This is the fixed foot of a motor's turning connector. It stands on a flat aluminium pad, 44 x 40 mm, with M3 threads at (±18, ±16) and a 20 mm hole for the leads in the middle. A 1 mm gasket under it should be squeezed to 0.8 mm, and the part is earthed through the pad. A neck turns in it by hand: a 27.94 mm spigot with an O-ring, a 39 mm shoulder that rests on top, and a 22 mm stem below. A spring washer of 22.4 x 30 mm on the stem pulls the shoulder down with 400 N when it is squeezed to 1.4 mm. Under it are a shim, 30 mm across and 1 mm thick, and a 1.2 mm circlip whose top is 20.6 mm below the shoulder. A track in the spigot's end, 4 mm wide at 13.1 mm radius, has to meet a stop that limits the turn to 325 degrees. The cable may pull upward with 200 N. The shoulder may sit up to 30 mm above the pad. 5,000 a year.

Foot, tower, inner ledge and stop can all be one die casting in A380, turned from both ends where the neck fits.

The tower is 24 mm high and bored 28 mm, which leaves the spigot 0.06 mm of play. Inside, a 3 mm ledge with a 22.6 mm hole lets the stem through. The spring pushes up under the ledge while the neck's shoulder presses on the top, so the joint stays closed against a 200 N pull. The spring shears the ledge with only 400 / (π × 28 × 3) = 1.5 MPa.

A post 4 mm across and 2.5 mm high is cast on the ledge and runs in the neck's track, so the stop costs no extra piece.

Under the foot, a 6.6 mm stop round each screw stands 0.8 mm out. Faced and left bare, the four stops set the gasket's squeeze and earth the tower.

The part in FreeCAD (millimetres):

```python
"""Connector base. The neck's shoulder bears on its top, and the neck's spring under its ledge."""

import math
import FreeCAD as App
import Part
from FreeCAD import Vector

STOCK = 0.5  # on the machined faces of die castings
CORE_DRAFT = 3
LEAD_IN = 0.5
CLEARANCE = {2: 2.4, 2.5: 2.9, 3: 3.4, 4: 4.5, 5: 5.5, 8: 8.4}  # ISO 273
GASKET_GAP = 0.8
FOOT_STOP_D = 6.6
FOOT_W, FOOT_L, FOOT_T, FOOT_CORNER, FOOT_SCREW = 43, 39, 5, 3.5, (18, 16)
TOWER_D, TOWER_FLATS, TOWER_H, TOWER_DRAFT = 41, 35, 24, 1
SWIVEL_D = 28
STEM_D = 22
STEM_END = 0.6
STEM_MARGIN = 1.6
STEM_PLAY = 0.6
STEM_CLIP, SHIM = (21, 1.2, 2.8, 4.2), (22.1, 30, 1)  # DIN 471 22 x 1.2 and DIN 988 22 x 30 x 1
SWIVEL_WAVE_GAP = 1.4
CLIP_H = STEM_END + STEM_MARGIN  # heights above the foot's underside
SHIM_H = CLIP_H + STEM_CLIP[1]
LEDGE_H, LEDGE_T, RECESS_D, LEDGE_FACE_D = SHIM_H + SHIM[2] + SWIVEL_WAVE_GAP, 3, 32, 30.8
STOP_R = 13.1
STOP_D = 4
LUG_H = 2.5
LUG_GAP = 0.4


def four(x, y):
    return [(x, y), (-x, y), (-x, -y), (x, -y)]


def foot_outline(z, inset=0):
    """The foot's outline at height z, with straight sides and rounded corners."""
    centres = four(FOOT_W / 2 - FOOT_CORNER, FOOT_L / 2 - FOOT_CORNER)
    arcs = [
        Part.makeCircle(FOOT_CORNER - inset, Vector(x, y, z), Vector(0, 0, 1), angle, angle + 90)
        for (x, y), angle in zip(centres, (0, 90, 180, 270))
    ]
    edges = []
    for arc, following in zip(arcs, arcs[1:] + arcs[:1]):
        side = Part.makeLine(arc.valueAt(arc.LastParameter), following.valueAt(following.FirstParameter))
        edges += [arc, side]
    return Part.Wire(edges)


def cone(d, start, end, draft, x=0, y=0):
    """A round core pin or post, d across at z = start, that narrows by the draft to z = end."""
    length = end - start
    direction = Vector(0, 0, 1 if length > 0 else -1)
    return Part.makeCone(d / 2, d / 2 - slope(length, draft), abs(length), Vector(x, y, start), direction)


def slope(length, draft):
    return abs(length) * math.tan(math.radians(draft))


FOOT_SCREWS = four(*FOOT_SCREW)
LEDGE_TOP = LEDGE_H + LEDGE_T
SWIVEL_END = LEDGE_TOP + LUG_H + LUG_GAP  # where the neck's spigot ends, above the foot


def two_flats(start, end):
    """The tower's drafted post, with a flat on either side."""
    wide = TOWER_FLATS / 2
    narrow = wide - slope(end - start, TOWER_DRAFT)
    profile = Part.makePolygon([
        Vector(-TOWER_D, -wide, start),
        Vector(-TOWER_D, wide, start),
        Vector(-TOWER_D, narrow, end),
        Vector(-TOWER_D, -narrow, end),
        Vector(-TOWER_D, -wide, start),
    ])
    flats = Part.Face(profile).extrude(Vector(2 * TOWER_D, 0, 0))
    return cone(TOWER_D, start, end, TOWER_DRAFT).common(flats)


def cast_connector_base():
    """The die casting, with stock in its bores, on its top, under its ledge and on its stops. The die parts at the foot's underside."""
    top, low = TOWER_H + STOCK, -GASKET_GAP - STOCK
    foot = Part.makeLoft([foot_outline(0), foot_outline(FOOT_T, slope(FOOT_T, TOWER_DRAFT))], True, True)
    casting = foot.fuse(two_flats(FOOT_T, top)).removeSplitter()
    casting = casting.cut(cone(SWIVEL_D - STOCK, top, LEDGE_TOP, TOWER_DRAFT))
    casting = casting.cut(cone(STEM_D, LEDGE_TOP, LEDGE_H - STOCK, CORE_DRAFT))
    casting = casting.cut(cone(RECESS_D, 0, LEDGE_H - STOCK, CORE_DRAFT))
    casting = casting.fuse(cone(STOP_D, LEDGE_TOP, LEDGE_TOP + LUG_H, CORE_DRAFT, 0, STOP_R))
    for x, y in FOOT_SCREWS:
        casting = casting.fuse(cone(FOOT_STOP_D, 0, low, CORE_DRAFT, x, y))
        casting = casting.cut(cone(CLEARANCE[3] + 0.2, low, FOOT_T, TOWER_DRAFT, x, y))
    return casting.removeSplitter()


bore_end = SWIVEL_END - 0.3
bore = Part.makeCylinder(SWIVEL_D / 2, TOWER_H + 1 - bore_end, Vector(0, 0, bore_end))
lead_in = Part.makeCone(SWIVEL_D / 2, SWIVEL_D / 2 + LEAD_IN, 1.2, Vector(0, 0, TOWER_H - 1.2))
ledge_face = Part.makeCylinder(LEDGE_FACE_D / 2, 1, Vector(0, 0, LEDGE_H - 1))
stem_bore = Part.makeCylinder((STEM_D + STEM_PLAY) / 2, SWIVEL_END - LEDGE_H + 1, Vector(0, 0, LEDGE_H - 1))

# The top and the foot's stops are faced to height
faced = Part.makeBox(2 * FOOT_W, 2 * FOOT_L, TOWER_H + GASKET_GAP, Vector(-FOOT_W, -FOOT_L, -GASKET_GAP))

base = cast_connector_base().common(faced)
for tool in (bore, lead_in, ledge_face, stem_bore):
    base = base.cut(tool)

result = base.removeSplitter()
Part.show(result)
```
